- Lower half of a hand clamp that joins two 25.4 mm balls, one on an underwater vehicle and one on a lamp.
- Datum: midway between the ball centres; x along the clamp, z down, away from the upper jaw, mm.
- Balls at x ±22, z 0.
- M6 x 25 wing screw on the z axis, from the upper jaw; its tip reaches z 15. Hand-tight, about 500 N.
- A 3 mm pin at y -8.5, fixed in this jaw up to z 10, keeps the halves in line.
- Must hold 0.6 kg centred 111 mm from one ball, so 0.65 N·m, by friction, yet still aim by hand.
- Sea water and sand.
- 80 a year.

Friction on the balls does all the holding. Each seat is a spherical band round a 15 mm opening, so it touches the ball well out from its crown, at about 9 mm radius. With 500 N on the screw and a friction factor of 0.15, the two jaws hold about 0.95 N·m on a ball, against 0.65. Wet friction still needs a test.

The jaw is 70 x 26 mm and 7 mm thick over the balls. It dips between them, so the waist lies 2.5 mm from the centre plane and the halves can close without touching. The waist is 7.5 mm thick and takes the M6 thread and the reamed pin hole. Bending there is 250 N x 22 mm over 159 mm³, or 35 MPa, easy for 6061-T6.

It is milled from both sides, tumbled and hard-anodised.

CAD program (build123d, mm):

```python
"""Lower clamp jaw."""

from build123d import *

BALL_D = 25.4
JAW_SPAN = 44
JAW_W, JAW_Z, JAW_WAIST_Z, JAW_BOW_X, JAW_EYE, JAW_ROOT = 26, (7, 14), (2.5, 10), (5.5, 20), 15, 6
JAW_PIN_Y = 8.5
DOWN = (Align.CENTER, Align.CENTER, Align.MAX)


def hole(d, depth):
    Cylinder(d / 2, depth, align=DOWN, mode=Mode.SUBTRACT)


def jaw_bow():
    """A jaw's side view: it dips between the balls."""
    (flat, knee), end = JAW_BOW_X, (JAW_SPAN + JAW_W) / 2
    with BuildSketch() as bow:
        with BuildLine():
            for waist, eye in zip(JAW_WAIST_Z, JAW_Z):
                Line((-flat, waist), (flat, waist))
                for s in (1, -1):
                    TangentArc((s * flat, waist), (s * knee, eye), tangent=(s, 0))
                    Line((s * knee, eye), (s * end, eye))
            for s in (1, -1):
                Line((s * end, JAW_Z[0]), (s * end, JAW_Z[1]))
        make_face()
        fillet([v for v in bow.vertices() if abs(abs(v.X) - knee) + abs(v.Y - JAW_Z[0]) < 1e-3], JAW_ROOT)
    return bow.sketch


screw_hole = 6
pin_hole = 3
side = -1

with BuildPart() as half:
    extrude(Plane.XZ * jaw_bow(), JAW_W, both=True)
    with BuildSketch():
        SlotCenterToCenter(JAW_SPAN, JAW_W)
    extrude(amount=BALL_D, mode=Mode.INTERSECT)
    with GridLocations(JAW_SPAN, 1, 2, 1):
        Sphere(BALL_D / 2, rotation=(0, 0, 90), mode=Mode.SUBTRACT)
        Cylinder(JAW_EYE / 2, 2 * BALL_D, mode=Mode.SUBTRACT)
    with Locations((0, 0, JAW_WAIST_Z[1])):
        hole(screw_hole, BALL_D)
        with Locations((0, side * JAW_PIN_Y)):
            hole(pin_hole, BALL_D)

result = half.part
```
